A surgical tool and the motors that work it must roll together. This is the body that holds the motors. Datum: roll axis and front face, z back.

- Six gear motors, 16 mm across, on a 54 mm circle every 60° from the x axis, faces at z = 20, shafts forward; pilot 5.95 mm, M2 threads 5 mm to each side.
- Five turn 12 mm couplings that end at the front face. Their set screws lie at z = 10.5, facing outward; a 3 mm sensor looks at each from the axis side.
- The sixth, at 300° (counted from x toward y), has a pinion 22 mm across, meshing with a fixed ring gear of 72.7 mm inside diameter at z 9 to 17.
- Two bearings, 76.2 × 88.9 × 6.35 mm, at z 18 and 50.65, bonded.
- In front: a sterile cap of 72.1 mm bore, 5.7 deep, which slides onto two 4 mm pins pressed into this body at x 0, y 14 and −11, and has three set screws at z = 3.3, at 30°, 150° and 270°. On the axis: a 15.9 mm contact socket.
- Behind: a circuit board on three M3 screws, 31 mm out, at 30°, 150° and 270°.

Peak torque 1 N m; 160 a year.

It works like a revolver's drum, and everything on it must run true to two bearings. So it is turned from aluminium, 57 mm long, and the chambers are then drilled from both ends and milled to flat floors. The drill stops short, as the point of a 16.5 mm drill is 5 mm high and would go through the wall between them.

A 3 mm wall stays between front and rear chambers, and the motors are screwed to it. Rear chambers are 16.5 mm wide, front ones 14.5 for the couplings. The pinion's is 23 mm: it reaches 38.5 mm from the axis and so breaks through the 35 mm radius there, which lets the teeth meet the ring gear.

The journal is 76.16 mm, leaving 0.04 for the bonding compound, and a thin collar of 79.6 mm stops the front bearing. The nose is 72 mm for the cap, with shallow holes for its set screws' tips. Beside the ring gear it is 70 mm, which leaves only 0.75 mm outside the couplings' chambers; the load passes through the solid metal between them.

Radial holes give a key access to the couplings' screws. A 16 mm centre bore takes the contact socket.

The model, in CadQuery:

```python
"""Roll rotor. A revolver for six motors; the sterile adapter sits on its nose.
z runs back along the roll axis. The front face, the brief's z = 0, lies at z = 206 here."""

import math
import cadquery as cq

BAND_FRONT = 212
ROLL_BEARING, ROLL_BEARING_Z = (76.2, 88.9, 6.35), (224, 256.65)
MOTOR_CIRCLE = 27
MOTOR_FACE = 226
ROTOR_BACK = 263
BEND_MOTORS, GRIP_MOTOR, ROLL_MOTOR = (240, 180, 60, 0), 120, 300
ROTOR_FRONT = 206
TIE_ANGLES = (30, 150, 270)
PITCHES = {2: 0.4, 2.5: 0.45, 3: 0.5, 4: 0.7, 5: 0.8, 6: 1, 8: 1.25, 10: 1.5, 12: 1.75, 16: 2}
CLEARANCE = {2: 2.4, 2.5: 2.9, 3: 3.4, 4: 4.5, 5: 5.5, 6: 6.6, 8: 9, 10: 11}
BOND = 0.02


def sin(angle):
    return math.sin(math.radians(angle))


def cos(angle):
    return math.cos(math.radians(angle))


def circle(angles, r):
    """Points on a bolt circle."""
    return [(r * cos(a), r * sin(a)) for a in angles]


def rod(d, z0, z1, points):
    return cq.Workplane("XY", origin=(0, 0, z0)).pushPoints(points).circle(d / 2).extrude(z1 - z0)


def radial(d, r0, r1, z, angles):
    """Rods that point outwards from the roll axis, from radius r0 to r1."""
    spoke = cq.Workplane("YZ", origin=(r0, 0, z)).circle(d / 2).extrude(r1 - r0)
    return cq.Workplane("XY").newObject([spoke.val().rotate((0, 0, 0), (0, 0, 1), a) for a in angles]).combine()


def tapped(body, m, depth, z, points):
    """Blind threads, with the tap drill two pitches deeper."""
    drill = round((m - PITCHES[m]) * 20) / 20
    return body.cut(rod(m, z - depth, z, points)).cut(rod(drill, z - depth - 2 * PITCHES[m], z, points))


BOARD_BOLTS = circle(TIE_ANGLES, 31)
MOTOR_THREADS = ((0, 5), (0, -5))
DOWELS = ((0, 14), (0, -11))
DRIVE_ANGLES = (*BEND_MOTORS, GRIP_MOTOR)
PLATE_D = 72
MOTOR_FLOOR = 3
GEAR_Z = (215, 223)
INDEX_D = 3
INDEX_L = 12
INDEX_GAP = 0.6
HUB_D = 12
DOG_SCREW_R, DOG_SCREW_Z = MOTOR_CIRCLE + HUB_D / 2, 216.5
INDEX_SENSOR_R = DOG_SCREW_R - HUB_D - INDEX_GAP - INDEX_L  # its tail; it looks at the dog from the rotor's bore


def on_motor_circle(angle, x=0, y=0):
    r = MOTOR_CIRCLE + x
    return (r * cos(angle) - y * sin(angle), r * sin(angle) + y * cos(angle))


journal, floor = ROLL_BEARING[0] / 2 - BOND, MOTOR_FACE - MOTOR_FLOOR
rotor = (
    cq.Workplane("XZ")
    .polyline([
        (8, ROTOR_FRONT), (PLATE_D / 2 - 0.6, ROTOR_FRONT), (PLATE_D / 2, ROTOR_FRONT + 0.6),
        (PLATE_D / 2, BAND_FRONT), (35, BAND_FRONT), (35, GEAR_Z[1] + 0.2),
        (39.8, GEAR_Z[1] + 0.2), (39.8, ROLL_BEARING_Z[0]), (journal, ROLL_BEARING_Z[0]),
        (journal, ROTOR_BACK - 0.5), (journal - 0.5, ROTOR_BACK), (8, ROTOR_BACK),
    ])
    .close()
    .revolve(360, (0, 0, 0), (0, 1, 0))
)
for angle in (*DRIVE_ANGLES, ROLL_MOTOR):
    place = [on_motor_circle(angle)]
    rotor = (
        rotor
        .cut(rod(16.5, MOTOR_FACE, ROTOR_BACK, place))
        .cut(rod(23 if angle == ROLL_MOTOR else 14.5, ROTOR_FRONT, floor, place))
        .cut(rod(6, floor, MOTOR_FACE, place))
        .cut(rod(CLEARANCE[2], floor, MOTOR_FACE, [on_motor_circle(angle, x, y) for x, y in MOTOR_THREADS]))
    )
rotor = rotor.cut(radial(3.4, DOG_SCREW_R, DOG_SCREW_R + 4, DOG_SCREW_Z, DRIVE_ANGLES))  # key ways
rotor = rotor.cut(radial(INDEX_D + 0.1, INDEX_SENSOR_R - 1, INDEX_SENSOR_R + INDEX_L, DOG_SCREW_Z, DRIVE_ANGLES))
rotor = tapped(rotor, 3, 8, ROTOR_BACK, BOARD_BOLTS)
rotor = rotor.cut(rod(4, ROTOR_FRONT, ROTOR_FRONT + 9, DOWELS))
rotor = rotor.cut(radial(3.1, PLATE_D / 2 - 3, PLATE_D / 2, ROTOR_FRONT + 3.3, TIE_ANGLES))

result = rotor
```
